A toy walks on two turning legs, one on each end of a gearmotor's shaft, half a turn apart; one design must serve both sides. Sizes across the toy run from its centre plane. The shaft is 5.4 mm with two flats 3.7 mm apart, ends at 18.4 mm and has an end hole 1.8 mm across and 7 mm deep. The motor's clamp starts 7 mm behind the shaft's axis and its walls reach out to 11.6 mm.

The leg carries a 3.5 mm dowel pin, parallel to the shaft and 25 mm from it, which must not turn in the leg. On the pin's outer part a 3 mm spacer and then the foot wheel follow, the wheel's inner face at 36 mm. On its inner end sits a 3 mm collar that has to pass a deck edge at 18.5 mm. Loads are 1.2 N at the wheel and 32 mN m with the motor stalled. We make 400 a year.

Shaft and wheel lie in different planes, so the leg is a Z: a hub, a web and an eye. It is printed in PETG lying flat, so the layers run along the web. Turned over, the same piece fits the other side.

The hub is 8 × 8 mm and starts at 14 mm, clear of the clamp, so only 4.4 mm of shaft enters it. The socket has the two flats, 0.2 mm of play and six tapered ribs that bite up to 0.1 mm and centre it. A 2.2 mm tapping screw, sunk in the hub, goes 6 mm into the shaft's end hole and pulls the socket's floor against the shaft. The wheel pries with 1.2 N × 19 mm = 23 N mm; 100 N of screw pull resists 100 × 3.7/2 = 185.

The web is 5 mm thick with its inner face at 23.5 mm, so the collar passes the deck with 2 mm to spare. The eye ends at 33 mm, where the spacer starts. Its bore is 3.6 mm, which leaves room for glue round the pin.

The model, in CadQuery:

```python
"""Crank leg. The shaft enters along x at the origin, which lies at the hub's inner end, 14 mm from the toy's centre plane; the throw is along y, and the -z side lies on the printer's bed."""

import cadquery as cq

GLUED_BORE = 3.6  # of a crank's eye, round its pin
SHAFT_D = 5.4
SHAFT_FLATS = 3.7
SHAFT_L = 36.8
THROW = 25
CRANK_X = 14  # inner end
CRANK_T, CRANK_BAR, CRANK_WEB, CRANK_HUB_L, CRANK_EYE_L = 8, 8, 5, 14.5, 9.5
CRANK_L = CRANK_HUB_L - CRANK_WEB + CRANK_EYE_L
CRANK_R, CRANK_EDGE_R, LEAD_IN = 1.2, 1, 0.3
CRANK_BED_EDGE = 0.5  # chamfer on the side that lies on the printer's bed
CRANK_MOUTH_FLAT = 0.4  # the rounding is cut short at the socket, so that its mouth keeps its wall
BORE_DEPTH = SHAFT_L / 2 - CRANK_X  # the screw draws the socket's floor onto the shaft's end
BORE_PLAY = 0.2  # on the flats and the diameter
CRUSH_D, CRUSH_PITCH, CRUSH_BITE = 0.9, 2, 0.1  # two ribs on each flat and one on each round side; their bite grows from nothing at the mouth
LEG_SCREW_D = 2.2
LEG_SCREW_HEAD_D = 4.2
LEG_SCREW_SEAT, LEG_SCREW_PLAY = BORE_DEPTH + 3.5, 0.4  # from the hub's inner end

half, web_x = CRANK_BAR / 2, CRANK_HUB_L - CRANK_WEB
rib_in = CRUSH_D - 2 * CRUSH_BITE  # between the axes of two opposite ribs, over the shaft's size
rib = cq.Solid.makeCone(CRUSH_D / 2 - CRUSH_BITE, CRUSH_D / 2, BORE_DEPTH - LEAD_IN)

crank = (
    cq.Workplane("XY")
    .workplane(offset=-CRANK_T / 2)
    .polyline([
        (-CRANK_MOUTH_FLAT, -half), (CRANK_HUB_L, -half), (CRANK_HUB_L, THROW - half), (CRANK_L, THROW - half), (CRANK_L, THROW + half),
        (web_x, THROW + half), (web_x, half), (-CRANK_MOUTH_FLAT, half),
    ])
    .close()
    .extrude(CRANK_T)
    .edges("|Z").edges("<X or >X or <Y or >Y").fillet(CRANK_R)
    .faces(">Z").edges().fillet(CRANK_EDGE_R)
    .faces("<Z").edges().chamfer(CRANK_BED_EDGE)
    .cut(cq.Workplane("YZ").rect(2 * CRANK_BAR, 2 * CRANK_T).extrude(-CRANK_R))
)

# socket for the TT shaft, 5.4 with flats 3.7 apart
socket = (
    cq.Workplane("YZ")
    .circle((SHAFT_D + BORE_PLAY) / 2)
    .extrude(BORE_DEPTH)
    .intersect(cq.Workplane("YZ").rect(SHAFT_FLATS + BORE_PLAY, CRANK_T).extrude(BORE_DEPTH))
)
crank = (
    crank.cut(socket)
    .copyWorkplane(cq.Workplane("YZ", origin=(CRANK_L, THROW, 0)))
    .hole(GLUED_BORE)
    .copyWorkplane(cq.Workplane("YZ", origin=(CRANK_HUB_L, 0, 0)))
    .cboreHole(LEG_SCREW_D + LEG_SCREW_PLAY, LEG_SCREW_HEAD_D + LEG_SCREW_PLAY, CRANK_HUB_L - LEG_SCREW_SEAT)
)

outside = [face for face in crank.faces("|X").vals() if not LEAD_IN < face.Center().x < LEG_SCREW_SEAT + LEAD_IN]
crank = crank.newObject([e for face in outside for wire in face.innerWires() for e in wire.Edges()]).chamfer(LEAD_IN)

rib_plane = cq.Workplane("YZ", origin=(LEAD_IN, 0, 0))
flat_ribs = rib_plane.rarray(SHAFT_FLATS + rib_in, CRUSH_PITCH, 2, 2).eachpoint(lambda loc: rib.moved(loc), True)
round_y = (SHAFT_D + rib_in) / 2
round_ribs = rib_plane.pushPoints([(0, -round_y), (0, round_y)]).eachpoint(lambda loc: rib.moved(loc), True)

result = crank.union(flat_ribs).union(round_ribs)
```
